This piece closes the front of a robot servo motor, carries its front bearing and oil seal, and bolts it to the robot. Stations are in mm from the mounting face, plus toward the motor.

- Robot: 130 mm square face, 98 mm bore, four M8 screws on a 145 mm circle on the diagonals, put in from behind with 16 mm washers. Oil at 80 °C must not pass the joint.
- Lip seal 47 × 7, from −9.5 to −2.5.
- Floating bearing 62 × 16, from 3 to 19; a 61.6 × 52.3 wave washer needs 2.8 mm in front of it.
- Frame: face at 18, bore 118; M6 threads at (59, 36.5) and every 90° from there; 4 mm dowel at (59, −36.5). The joint is sealed.
- Winding: behind 19.5, up to 108.5 mm across; twelve posts on a 104 mm circle reach 17.5.
- Load: 1,360 N across the bearing; housing at up to 120 °C.
- 4,000 a year.

Seats, spigots and ribs in one stiff piece suit a casting. At 4,000 a year I choose A356, gravity die-cast, with 2° draft outside, 3° in the cores and 1 mm of stock on turned faces. Eight ribs tie the bearing's boss to the outer wall.

The pilot stands 10 mm high: 98 mm across for the 5 mm next to the mounting face, and 95 mm in front of that. Around it a groove from 102 to 110 mm, 2.3 mm deep, squeezes a 3 mm O-ring by 23 %. The M6 screws sit in pockets 10 mm deep, outside that ring; a head with its lock washer is 7.6 mm high, so nothing touches the robot.

The ears are 14 mm thick, and the body behind them is recessed for the M8 washers. At the back, a 117.92 mm spigot with its own O-ring groove enters the frame.

Warm aluminium opens around a steel bearing, so the seat has a groove for a 1.5 mm O-ring, which keeps the outer ring from creeping.

The part in build123d (millimetres):

```python
"""Front flange."""

import math
from build123d import *

SIDE = 130
LOBE = 42.5  # half the width of each flat side, to the wall of the corner recess
LOBE_R = 6
RECESS_D = 128  # floor of the four corner recesses, which clears the M8 fixing screws and their ISO 7089 washers
RECESS_R = 3
FRAME_X = 18
DRAFT, CORE_DRAFT = 2, 3  # gravity die castings, outside and inside
CAST_STOCK, CAST_R = 1, 1.5
WALL, RIB = 4, 3
SCREW_ALONG, SCREW_OUT = LOBE - LOBE_R, SIDE / 2 - LOBE_R  # the housing screws stand in the middle of a lobe's round
FRONT_SCREWS = [(SCREW_OUT, SCREW_ALONG), (-SCREW_ALONG, SCREW_OUT), (-SCREW_OUT, -SCREW_ALONG), (SCREW_ALONG, -SCREW_OUT)]
FRONT_M = 6
FRONT_DOWEL = (SCREW_OUT, -SCREW_ALONG)
DOWEL_D = 4
DOWEL_HOLE = 6
DOWEL_PLAY = 0.1
SPIGOT_D, SPIGOT_BORE, SPIGOT_L, SPIGOT_PLAY = 118, 110, 7, 0.08
GLAND_D = 115
GLAND_W = 3
GLAND_AT = 2
LEAD_IN = 0.5
CLEARANCE = {3: 3.4, 4: 4.5, 5: 5.5, 6: 6.6, 8: 9}
CORNER_D, CORNER_R, EAR_T = 160, 3, 14
FIXING_PCD, FIXING_M, FIXING_SINK = 145, 8, 1
PILOT_D, PILOT_H, NOSE_D, NOSE_H = 98, 10, 95, 5
FACE_GROOVE_D, FACE_GROOVE_W, FACE_GROOVE_H = 110, 4, 2.3  # ISO 3601 face seal for the loose O-ring
DISH_OUT, DISH_IN, DISH_H, DISH_TAPER = 76, 58, 4, 0.5  # cast ring recess in the pilot's face
SCREW_POCKET_W, SCREW_POCKET_H = 14.5, 10  # the width is that of the cast mouth
EDGE_BREAK = 0.3  # on the edges that a fitter's hand meets
SEAL_OD = 47
SEAL_W = 7
SEAL_X = -9.5
SEAL_LIP_D = 40
FRONT_BOSS_D, FRONT_WEB_X, FRONT_WELL_IN, FRONT_WELL_OUT, FRONT_WELL_X, FRONT_RIBS, FRONT_RIB_X = 70, 6, 75, 89, -2, 8, 16
FRONT_BEARING = (30, 62, 16, 40.4)
FRONT_BEARING_X = 3
BORE_PLAY = 0.02
CREEP_W = 2
CREEP_H = 1.25
WAVE_H = 2.8
UP = (Align.CENTER, Align.CENTER, Align.MIN)


def polar(radius, angle):
    return radius * math.cos(math.radians(angle)), radius * math.sin(math.radians(angle))


def circle_of(radius, count, first=0):
    return [polar(radius, first + 360 / count * k) for k in range(count)]


def tan(angle):
    return math.tan(math.radians(angle))


def off_axis(vertex):
    return round(math.hypot(vertex.X, vertex.Y), 2)


def chamfered(corners):
    """The points (diameter, z) of a turned profile from its corners: (diameter, z), or (diameter, z, chamfer)."""
    points = []
    for before, (d, z, *size), after in zip(corners[-1:] + corners[:-1], corners, corners[1:] + corners[:1]):
        ways = [Vector((p[0] - d) / 2, p[1] - z).normalized() * size[0] for p in (before, after)] if size else [Vector()]
        points += [(d + 2 * way.X, z + way.Y) for way in ways]
    return points


def half_section(corners):
    return Plane.XZ * Face(Wire.make_polygon([(d / 2, z) for d, z in chamfered(corners)]))


def rounded_polygon(corners):
    with BuildSketch() as shape:
        Polygon(*[c[:2] for c in corners], align=None)
        for x, y, *radius in corners:
            if radius:
                fillet(shape.vertices().sort_by_distance((x, y, 0))[0], radius[0])
    return shape.sketch


def creep_groove(bearing, face):
    """Section of the O-ring's groove in the middle of a bearing's seat."""
    seat, start = bearing[1] + BORE_PLAY, face + (bearing[2] - CREEP_W) / 2
    return half_section([(seat - 1, start), (seat + 2 * CREEP_H, start), (seat + 2 * CREEP_H, start + CREEP_W), (seat - 1, start + CREEP_W)])


def lobed_outline():
    """Section of the frame: a square with its four corners recessed."""
    with BuildSketch() as recess:
        with Locations((LOBE, LOBE)):
            Rectangle(SIDE / 2, SIDE / 2, align=Align.MIN)
        Circle(RECESS_D / 2, mode=Mode.SUBTRACT)
    with BuildSketch() as outline:
        Rectangle(SIDE, SIDE)
        with PolarLocations(0, 4):
            add(recess.sketch, mode=Mode.SUBTRACT)
        fillet(outline.vertices().group_by(off_axis)[-1], LOBE_R)
        fillet(outline.vertices().group_by(off_axis)[0], RECESS_R)
    return outline.sketch


def open_slot(width, centre, way):
    """A round-ended slot about a screw, open in the direction given."""
    with BuildSketch() as slot:
        with Locations(Pos(*centre) * Rot(0, 0, way) * Pos(width, 0)):
            SlotCenterToCenter(2 * width, width)
    return slot.sketch


def drilled(d, depth):
    """Section of a blind hole that runs down from z = 0 and ends in the drill's point."""
    return half_section([(0, 0), (d, 0), (d, -depth), (0, -depth - 0.3 * d)])


def blind_hole(d, depth):
    with BuildPart() as hole:
        revolve(drilled(d, depth), Axis.Z)
    return hole.part


def from_above(points, z):
    return [Pos(x, y, z) for x, y in points]


def spigot_corners(face, way):
    """Outside of a spigot with its O-ring groove, from the joint face to the tip."""
    d, z = SPIGOT_D - SPIGOT_PLAY, lambda along: face + way * along
    return [(d, face), (d, z(GLAND_AT)), (GLAND_D, z(GLAND_AT)), (GLAND_D, z(GLAND_AT + GLAND_W)), (d, z(GLAND_AT + GLAND_W)), (d, z(SPIGOT_L), LEAD_IN)]


def bays(inside, outside, top, floor, ribs):
    """The cores between a boss and the wall round it. Each rib is (angle, width, the radius of its round inner end)."""
    with BuildPart() as cores:
        with BuildSketch(Plane.XY.offset(top)) as plan:
            Circle(outside / 2)
            Circle(inside / 2, mode=Mode.SUBTRACT)
            for angle, width, start in ribs:
                with Locations(Rot(0, 0, angle)):
                    SlotCenterPoint((outside / 2, 0), (start, 0), width, mode=Mode.SUBTRACT)
            fillet([v for v in plan.vertices() if is_corner(v, plan.edges())], CAST_R + 1)
        extrude(amount=floor - top, dir=(0, 0, 1), taper=CORE_DRAFT)
        fillet(cores.edges().filter_by_position(Axis.Z, floor - 0.01, floor + 0.01), CAST_R)
    return cores.part


def is_corner(vertex, edges):
    first, second = [edge % end for edge in edges for end in (0, 1) if (edge @ end - Vector(vertex)).length < 0.001]
    return first.cross(second).length > 0.01


def ear_outline():
    """The flange's square with its clipped corners, at the back of the ears."""
    with BuildSketch() as ears:
        Rectangle(SIDE, SIDE)
        Circle(CORNER_D / 2, mode=Mode.INTERSECT)
        fillet(ears.vertices(), CORNER_R)
    return ears.sketch


def flange_casting():
    """The front flange as it leaves the die, which parts at the back of the ears. z = 0 is the mounting face."""
    s, front, back = CAST_STOCK, -PILOT_H - CAST_STOCK, FRAME_X + SPIGOT_L + CAST_STOCK
    out, core = 2 * tan(DRAFT), 2 * tan(CORE_DRAFT)  # growth of a diameter for each mm of depth
    seat_x, boss_x = FRONT_BEARING_X - WAVE_H + s, FRONT_BEARING_X + FRONT_BEARING[2]
    dish_x = DISH_H - PILOT_H
    with BuildPart() as casting:
        extrude(Pos(0, 0, EAR_T) * ear_outline(), -EAR_T - s, taper=DRAFT)
        extrude(Pos(0, 0, EAR_T) * lobed_outline(), FRAME_X + s - EAR_T, taper=DRAFT)
        pilot, nose, spigot = PILOT_D + 2 * s, NOSE_D + 2 * s, SPIGOT_D + 2 * s
        revolve(half_section([(0, front), (nose, front), (nose + out * NOSE_H, front + NOSE_H), (pilot, front + NOSE_H), (pilot + out * NOSE_H, -s - 1), (pilot + 2.5, -s), (0, -s)]), Axis.Z)
        revolve(half_section([(0, FRAME_X), (spigot + out * SPIGOT_L, FRAME_X), (spigot, back), (0, back)]), Axis.Z)
        # Room for the end turns, and ribbed bays round the bearing's boss
        room = [(SPIGOT_BORE, back), (SPIGOT_BORE - core * (back - FRONT_RIB_X), FRONT_RIB_X, 1), (FRONT_BOSS_D + 6, FRONT_RIB_X), (FRONT_BOSS_D - 2, boss_x)]
        revolve(half_section([(0, back), *room, (0, boss_x)]), Axis.Z, mode=Mode.SUBTRACT)
        ribs = lambda width: [(360 / FRONT_RIBS * k, width, FRONT_BOSS_D / 4) for k in range(FRONT_RIBS)]
        add(bays(FRONT_BOSS_D, SPIGOT_BORE - 3, boss_x, FRONT_WEB_X, ribs(RIB)), mode=Mode.SUBTRACT)
        add(bays(FRONT_WELL_IN, FRONT_WELL_OUT, FRONT_WEB_X, FRONT_WELL_X, ribs(RIB + FRONT_WELL_IN - FRONT_BOSS_D)), mode=Mode.SUBTRACT)
        # The cored bore ends under a cap, on which the middle riser stands
        seat, lip, cap = FRONT_BEARING[1] - 2 * s, SEAL_LIP_D - 2 * s, front + WALL
        bore = [(0, cap), (lip - core * (seat_x - cap), cap, CAST_R), (lip, seat_x), (seat - core * (boss_x - seat_x), seat_x, CAST_R), (seat, boss_x), (0, boss_x)]
        revolve(half_section(bore), Axis.Z, mode=Mode.SUBTRACT)
        revolve(Plane.XZ * rounded_polygon([(DISH_IN / 2, front), (DISH_OUT / 2, front), (DISH_OUT / 2 - DISH_TAPER, dish_x, CAST_R), (DISH_IN / 2 + DISH_TAPER, dish_x, CAST_R)]), Axis.Z, mode=Mode.SUBTRACT)
        for k, at in enumerate(FRONT_SCREWS):
            extrude(Pos(0, 0, -s) * open_slot(SCREW_POCKET_W, at, 90 * k), SCREW_POCKET_H + s, taper=CORE_DRAFT, mode=Mode.SUBTRACT)
    return casting.part


def flange_front_corners():
    """The turned front of the flange, from the seal's shoulder out to the mounting face."""
    return [(SEAL_LIP_D, SEAL_X + SEAL_W), (SEAL_OD, SEAL_X + SEAL_W), (SEAL_OD, -PILOT_H, LEAD_IN), (NOSE_D, -PILOT_H, LEAD_IN), (NOSE_D, NOSE_H - PILOT_H), (PILOT_D, NOSE_H - PILOT_H, 1), (PILOT_D, 0)]


DISH_FACED = 2 * DISH_TAPER * CAST_STOCK / (DISH_H + CAST_STOCK)
RING_MOUTHS = {"O-ring groove": (FACE_GROOVE_D - 2 * FACE_GROOVE_W, FACE_GROOVE_D, 0), "dish": (DISH_IN + DISH_FACED, DISH_OUT - DISH_FACED, -PILOT_H)}


def ear_chamfers():
    """What is cut off the parting line behind the four ears."""
    with BuildPart() as waste:
        with BuildSketch(Plane.XY.offset(EAR_T)):
            Rectangle(CORNER_D, CORNER_D)
            with PolarLocations(0, 2, angular_range=180):
                Rectangle(CORNER_D, 2 * LOBE, mode=Mode.SUBTRACT)
        extrude(amount=-EDGE_BREAK)
        extrude(Pos(0, 0, EAR_T - EDGE_BREAK) * ear_outline(), EDGE_BREAK, taper=45, mode=Mode.SUBTRACT)
    return waste.part


seat_x, boss_x, far = FRONT_BEARING_X - WAVE_H, FRONT_BEARING_X + FRONT_BEARING[2], CORNER_D + 10
seat, tip = FRONT_BEARING[1] + BORE_PLAY, FRAME_X + SPIGOT_L
with BuildPart() as flange:
    add(flange_casting())
    finished = flange_front_corners() + [(far, 0), (far, FRAME_X), *spigot_corners(FRAME_X, 1), (seat + 4, tip), (seat + 4, boss_x), (seat, boss_x, LEAD_IN), (seat, seat_x), (SEAL_LIP_D, seat_x)]
    revolve(half_section(finished), Axis.Z, mode=Mode.INTERSECT)
    revolve(creep_groove(FRONT_BEARING, FRONT_BEARING_X), Axis.Z, mode=Mode.SUBTRACT)
    with BuildSketch():
        Circle(FACE_GROOVE_D / 2)
        Circle(FACE_GROOVE_D / 2 - FACE_GROOVE_W, mode=Mode.SUBTRACT)
    extrude(amount=FACE_GROOVE_H, mode=Mode.SUBTRACT)
    with Locations(circle_of(FIXING_PCD / 2, 4, 45)):
        Cylinder(CLEARANCE[FIXING_M] / 2, EAR_T, align=UP, mode=Mode.SUBTRACT)
        Cone(CLEARANCE[FIXING_M] / 2 + FIXING_SINK, CLEARANCE[FIXING_M] / 2, FIXING_SINK, align=UP, mode=Mode.SUBTRACT)
    with Locations(FRONT_SCREWS):
        Cylinder(CLEARANCE[FRONT_M] / 2, FRAME_X, align=UP, mode=Mode.SUBTRACT)
    with Locations(from_above([FRONT_DOWEL], FRAME_X)):
        add(blind_hole(DOWEL_D + DOWEL_PLAY, DOWEL_HOLE), mode=Mode.SUBTRACT)
    # The lips of groove and dish, the rims of both turned faces, the backs of the fixing holes and the ears are broken
    for inside, outside, face in RING_MOUTHS.values():
        wider, floor = 2 * EDGE_BREAK, face + 2 * EDGE_BREAK
        revolve(half_section([(inside - wider, face), (outside + wider, face), (outside - wider, floor), (inside + wider, floor)]), Axis.Z, mode=Mode.SUBTRACT)
    level = lambda z: flange.faces().filter_by(Plane.XY).filter_by_position(Axis.Z, z - 0.01, z + 0.01).sort_by(SortBy.AREA)
    for z in (0, FRAME_X):
        chamfer(level(z)[-1].outer_wire().edges(), EDGE_BREAK)
    chamfer([edge for ear in level(EAR_T) for edge in ear.inner_wires()[0].edges()], EDGE_BREAK)
    add(ear_chamfers(), mode=Mode.SUBTRACT)

result = flange.part
```
